Three cabinet cables and an air hose enter a robot's base through this box, which covers a window 270 × 205 mm in the base's rear wall. Its outer face stands 80 mm off that wall, and its rim presses a foam gasket down to 3.3 mm. From the centre of the face, seen from inside the base with x to the right and y up, four M6 standoffs sit at (±152, ±100). Three sockets at x = −90, 0 and 90, y = 48 each need an opening of 35 × 108 mm and four M4 screws at ±16 and ±65 from their middle. A 16 mm air union sits at (70, −60), an M6 earth stud at (122, −60), and a circuit board on M3 posts at (−45 ± 50, −60 ± 30). Separate end plates, 2 mm thick, close the two sides. Dust and splashes must stay out. Yearly need: 300.

All the openings lie in one face, so a laser-cut blank of 2 mm DC01 gets every hole in one pass. Only the top and bottom are folded, each with one straight bend. Folding all four sides would leave four open corners to close by welding anyway; here the ends stay open for the welded plates.

The face is 336 mm wide, so the two end plates bring the box to 340 mm. It is 254 mm high, which puts the rim outside the window all round. The folded walls are 76.7 mm deep: 80 less the squeezed gasket.

The sockets' upper screw holes end 7.7 mm short of the bend, so folding doesn't draw them oval. Between the socket openings 55 mm of sheet remains, enough to carry the pull of the cables.

The part in build123d (millimetres):

```python
"""Connector box."""

import math
from typing import NamedTuple
from build123d import *

FOAM_GAP = 3.3
K_FACTOR = 0.38
PITCH = {3: 0.5, 4: 0.7, 5: 0.8, 6: 1, 8: 1.25, 10: 1.5, 12: 1.75, 16: 2, 20: 2.5, 24: 3}
CLEARANCE = {3: 3.4, 4: 4.5, 5: 5.5, 6: 6.6, 8: 9, 10: 11, 12: 13.5, 16: 17.5, 20: 22}
HEAD = {3: 5.5, 4: 7, 5: 8.5, 6: 10, 8: 13, 10: 16, 12: 18, 16: 24, 20: 30}  # ISO 4762
WASHERS = {5: (5.3, 10, 1), 6: (6.4, 12, 1.6), 8: (8.4, 16, 1.6), 10: (10.5, 20, 2), 12: (13, 24, 2.5)}  # ISO 7089: bore, outside, thickness
CUT = Mode.SUBTRACT


def facing(way, x=0, y=0, z=0):
    """The plane through a point that looks along "+X", "-Y" and so on. Its own x is the piece's X (Y if it looks along X)."""
    normal = [(way[1] == axis) * (1 if way[0] == "+" else -1) for axis in "XYZ"]
    return Plane((x, y, z), x_dir=(0, 1, 0) if way[1] == "X" else (1, 0, 0), z_dir=normal)


def under(points):
    """Points of a plane, as its reverse has them."""
    return [(x, -y) for x, y in points]


def grid(dx, dy, x=0, y=0):
    return [(x + i * dx / 2, y + j * dy / 2) for i, j in ((1, 1), (-1, 1), (-1, -1), (1, -1))]


def box(x0, x1, y0, y1, r=0):
    return [(x0, y0, r), (x1, y0, r), (x1, y1, r), (x0, y1, r)]


def outline(corners):
    """A face in XY through corners (x, y) or (x, y, radius)."""
    stops = []
    for k, corner in enumerate(corners):
        here, radius = Vector(*corner[:2]), corner[2] if len(corner) > 2 else 0
        back, on = ((Vector(*corners[(k + step) % len(corners)][:2]) - here).normalized() for step in (-1, 1))
        half = math.radians(back.get_angle(on)) / 2
        leg = radius / math.tan(half)
        stops.append((here + back * leg, here + (back + on).normalized() * (radius / math.sin(half) - radius), here + on * leg) if radius else (here,))
    edges = []
    for stop, following in zip(stops, stops[1:] + stops[:1]):
        if len(stop) == 3:
            edges.append(Edge.make_three_point_arc(*stop))
        if (following[0] - stop[-1]).length > 1e-6:
            edges.append(Edge.make_line(stop[-1], following[0]))
    return Face(Wire(edges))


class Holes(NamedTuple):
    """Holes from a plane, against its normal. How: "drill", "tap", "ream", or "sink" for a counterbore."""

    plane: Plane
    at: list
    d: float
    depth: float
    how: str = "drill"
    blind: bool = False
    pitch: float = 0  # of a fine thread

    def solids(self):
        bore = Solid.make_cylinder(self.d / 2, self.depth)
        return [self.plane.location * Pos(x, y, -self.depth) * bore for x, y in self.at]


def machined(*features):
    add([solid for feature in features for solid in feature.solids()], mode=CUT)


class Bolts(NamedTuple):
    """A set of socket screws. The plane is the joint face and looks toward the heads, which bear grip above it, or on washers that lie there."""

    plane: Plane
    at: list
    m: int
    grip: float
    length: float
    washers: bool = False

    @property
    def head(self):
        return self.grip + (WASHERS[self.m][2] if self.washers else 0)

    @property
    def thread(self):
        return self.length - self.head + 2 * PITCH[self.m]

    def clear(self, over=0):
        return Holes(self.plane.offset(self.grip + over), self.at, CLEARANCE[self.m], self.grip + over)

    def sunk(self, depth):
        return Holes(self.plane.offset(self.grip + depth), self.at, HEAD[self.m] + 2, depth, "sink", True)

    def tapped(self, through=0):
        return Holes(self.plane, self.at, self.m, through or self.thread, "tap", not through)

    def on(self, plane):
        return self._replace(plane=plane)

    def places(self, frame=Location()):
        return [frame * self.plane.location * Pos(x, y, self.head) for x, y in self.at]

    def threads(self):
        ends = [[tuple(self.plane.from_local_coords((x, y, z))) for z in (0, -self.thread)] for x, y in self.at]
        return [{"male": False, "d": self.m, "pitch": PITCH[self.m], "from": a, "to": b} for a, b in ends]


class Sheet(NamedTuple):
    """A flat blank with holes (d, x, y), right-angle bends (from, to, angle) and windows (corners). What lies to the left of a bend's line folds, on a radius of one thickness."""

    t: float
    corners: list
    holes: list = []
    bends: list = []
    windows: list = []

    def flat(self):
        with BuildSketch() as blank:
            add(outline(self.corners))
            for d, x, y in self.holes:
                with Locations((x, y)):
                    Circle(d / 2, mode=CUT)
            for window in self.windows:
                add(outline(window), mode=CUT)
        return blank.sketch

    def folded(self):
        t, zone = self.t, bend_zone(self.t)
        with BuildPart() as sheet:
            extrude(self.flat(), t, dir=(0, 0, 1))
            for a, b, angle in self.bends:
                line = Vector(*b) - Vector(*a)
                root = Plane(Vector(*a), x_dir=line, z_dir=(0, 0, 1)).location * Pos(0, -zone / 2)
                axis = Axis((0, 0, 2 * t if angle > 0 else -t), (1, 0, 0))
                beyond = Pos(-5 * t, 0, -500) * Solid.make_box(line.length + 10 * t, 1000, 1000)
                leg = sheet.part & root * Pos(0, zone) * beyond
                add(root * beyond, mode=CUT)
                add(root * (Pos(0, -zone) * root.inverse() * leg).rotate(axis, angle))
                add(root * Solid.revolve(Plane.XZ * outline(box(0, line.length, 0, t)), 90, axis if angle > 0 else -axis))
        return sheet.part


def bend_zone(t):
    return math.pi / 2 * (1 + K_FACTOR) * t


def setback(t):
    """From a bend's outer corner to its line in the flat."""
    return 2 * t - bend_zone(t) / 2


BASE_BACK = -395
BOX_DEPTH, BOX_T, BOX_HALF, BOX_Z = 80, 2, (170, 127), 148
STANDOFFS = Bolts(facing("-X", BASE_BACK, 0, BOX_Z), grid(304, 200), 6, 0, 10)
SOCKETS = {"Panel socket": (-90, 48), "Wrist power socket": (0, 48), "Signal socket": (90, 48)}  # bulkhead housings of size 24 B, each coded differently
SOCKET_FLANGE = (43, 140, 4)
SOCKET_CUTOUT = (35, 108)
SOCKET_HOLES = grid(32, 130)
SOCKET_BOLTS = Bolts(facing("-Z", z=BOX_T), under([(x + u, y + v) for x, y in SOCKETS.values() for u, v in SOCKET_HOLES]), 4, BOX_T + SOCKET_FLANGE[2], 12)
EARTH_STUD = Bolts(SOCKET_BOLTS.plane, under([(122, -60)]), 6, BOX_T, 16)  # bonds the box, on a spot that is masked from the coat
AIR_INLET, AIR_INLET_HOLE = (70, -60), 16
BOARD_AT = (-45, -60)
BOARD_HOLES = grid(100, 60)
BOX_RIM = BOX_DEPTH - FOAM_GAP


def box_sheet():
    """Face, top and bottom in one. The two sides are welded on with tight seams."""
    x, y = BOX_HALF[0] - BOX_T, BOX_HALF[1] - setback(BOX_T)
    edge, (w, h) = y + BOX_RIM - setback(BOX_T), SOCKET_CUTOUT
    holes = [(CLEARANCE[6], *at) for at in STANDOFFS.at + under(EARTH_STUD.at)] + [(CLEARANCE[4], *at) for at in under(SOCKET_BOLTS.at)] + [(AIR_INLET_HOLE + 0.5, *AIR_INLET)]
    holes += [(CLEARANCE[3], BOARD_AT[0] + u, BOARD_AT[1] + v) for u, v in BOARD_HOLES]
    return Sheet(BOX_T, box(-x, x, -edge, edge), holes, [((-x, y), (x, y), 90), ((x, -y), (-x, -y), 90)], [box(u - w / 2, u + w / 2, v - h / 2, v + h / 2, 1) for u, v in SOCKETS.values()])


CONNECTOR_BOX = box_sheet()
sheet = CONNECTOR_BOX
holes = ()

with BuildPart() as piece:
    add(sheet.folded())
    if holes:
        machined(*holes)

result = piece.part
```
